In a drone's peristaltic spray pump, three of these press a silicone rubber tube against a round track and roll along it. Each turns on a fixed 6 mm steel pin, 18.8 mm from the pump's axis, between two plates 19.9 mm apart. At the tube's height the track's radius is 31.85 mm, and the tube's two walls, 5 mm together, must be pressed to about 4 mm. The pump runs at 750 rpm with at most 2 N m on its shaft; grease is allowed if it does not attack the tube. With two pumps in each drone, 12,000 are needed a year.

The diameter follows from the gap: 31.85 - 4.05 - 18.8 = 9 mm radius, so the roller is 18 mm across.

Rolling on the tube, it turns at about 750 x 27.8 / 9 = 2,300 rpm, which is 0.7 m/s at the pin. Greased acetal runs on steel at that speed without a separate bush, and it does not rust. The grease must be a PFPE one, as silicone grease would swell and soften the silicone tube. The bore is 6.35 mm, which leaves room for grease and for the plastic to swell. The tube pushes the roller back by half that play, 0.18 mm, so its walls are pressed to 4.2 mm. That is still 0.8 mm less than their 5 mm, so the tube shuts.

The length is 19.6 mm, 0.3 mm less than the space between the plates. The roller cannot jam there, yet the 18.8 mm between its chamfers cover the whole flattened bore of the tube, which is half of 9 x 3.14, or 14.1 mm, wide. Both outer edges have a 0.4 mm chamfer, so they do not cut the rubber.

It is turned from rod. That gives a round, concentric surface without draft or a parting line, which would mark the tube at every turn.

The model, in FreeCAD:

```python
"""Pump roller."""

import FreeCAD as App
import Part
from FreeCAD import Vector

ROLLER_D = 18
ROLLER_L = 19.6


def turned(profile):
    """A profile of (radius, z) revolved about z."""
    points = [Vector(r, 0, z) for r, z in profile]
    face = Part.Face(Part.makePolygon(points + points[:1]))
    return face.revolve(Vector(0, 0, 0), Vector(0, 0, 1), 360)


def sleeve_profile(bore, d, length, edge=0.4):
    return [(bore / 2, 0), (d / 2 - edge, 0), (d / 2, edge), (d / 2, length - edge), (d / 2 - edge, length), (bore / 2, length)]


ROLLER = sleeve_profile(6.35, ROLLER_D, ROLLER_L)

result = turned(ROLLER)
Part.show(result)
```
